**Background:** Two position sensors inside a woodworking spindle are set by hand through a window in its side. The window has to be closed afterwards, and opened again when a sensor is changed.

**Requirements**
- Window: 42 mm along the spindle and 86 mm across, with 9 mm corner radii, in a flat face 149 mm wide.
- Four M4 tapped holes surround it, 46 mm apart along the spindle and 96 mm across, centred on the window.
- A 1 mm rubber gasket lies between, squeezed to about 0.85 mm.
- The joint to the next housing runs 30 mm from the window's centre. The cover must not bridge it.
- Outside: fine wood dust and occasional splashes, IP54. Inside: no pressure, as the room is vented.
- Needed: 400 a year.

With no pressure behind it, the cover only has to hold a gasket flat against dust and splashes. A plain plate does that, provided the gasket is soft. It is laser-cut from 3 mm 6061 sheet, holes included, and needs no bending or milling.

The plate measures 58 x 108 mm. That gives the gasket a land 8 mm wide along the window's long edges and 11 mm at its ends. Along the spindle it reaches 29 mm from the window's centre, so it stops 1 mm short of the housing joint.

The four 4.5 mm holes lie beyond the ends of the window, with 6.5 mm between hole and opening. Outside them 3.75 mm remains to the edge. The corners are rounded to 4 mm.

Solid rubber is too stiff for this plate. To squeeze it by 0.15 mm takes about 0.5 MPa, which is 8 N per millimetre of length on the two long lands together. Over the 96 mm between screws, that load would bow the plate by about 1 mm. Halfway along the long edges the gasket would keep almost no squeeze, and dust and splashes could get in. The gasket's designer is therefore asked for 1 mm closed-cell sponge rubber that yields 0.15 mm at 0.03 MPa or less. So soft a gasket yields 0.15 mm under about 20 N per screw, and the screws would crush it at the corners. A plain M4 washer, 9 mm across and 0.8 mm thick, therefore lies under the plate round each screw, in a gasket hole widened to 9.5 mm. That leaves 4 mm of gasket between hole and opening. With the screws tight, the gasket is squeezed by 0.2 mm at the washers, which takes about 0.04 MPa. The plate then bows by about 0.08 mm at most, and some 0.12 mm of squeeze remains halfway along. The four widened holes are asked of the gasket's designer too.

Four screws take it off, and the sensors are then in reach.

CAD program (FreeCAD, mm):

```python
"""Hatch."""

import FreeCAD as App
import Part
from FreeCAD import Vector


def corners(w, h, at=(0, 0)):
    return [(at[0] + i * w / 2, at[1] + j * h / 2) for i, j in ((1, 1), (-1, 1), (-1, -1), (1, -1))]


CLEAR = {3: 3.4, 4: 4.5, 5: 5.5, 6: 6.6, 8: 9}
HATCH = (58, 108)
HATCH_THICK = 3
HATCH_SCREWS = corners(46, 96)  # a 0.8 washer round each, under the plate, limits the sponge gasket's squeeze
BOX_RADIUS = 4


def bore(shape, d, z0, z1, at):
    holes = [Part.makeCylinder(d / 2, abs(z1 - z0), Vector(x, y, min(z0, z1))) for x, y in at]
    return shape.cut(holes)


def screw_holes(shape, d, head_z, far_z, at):
    return bore(shape, CLEAR[d], head_z, far_z, at)


def rounded(w, h, thick, radius=BOX_RADIUS):
    box = Part.makeBox(w, h, thick, Vector(-w / 2, -h / 2, 0))
    upright = [e for e in box.Edges if e.BoundBox.ZLength > thick / 2]
    return box.makeFillet(radius, upright)


thick = HATCH_THICK

hatch = rounded(*HATCH, thick)
hatch = screw_holes(hatch, 4, thick, 0, HATCH_SCREWS)

result = hatch
Part.show(result)
```
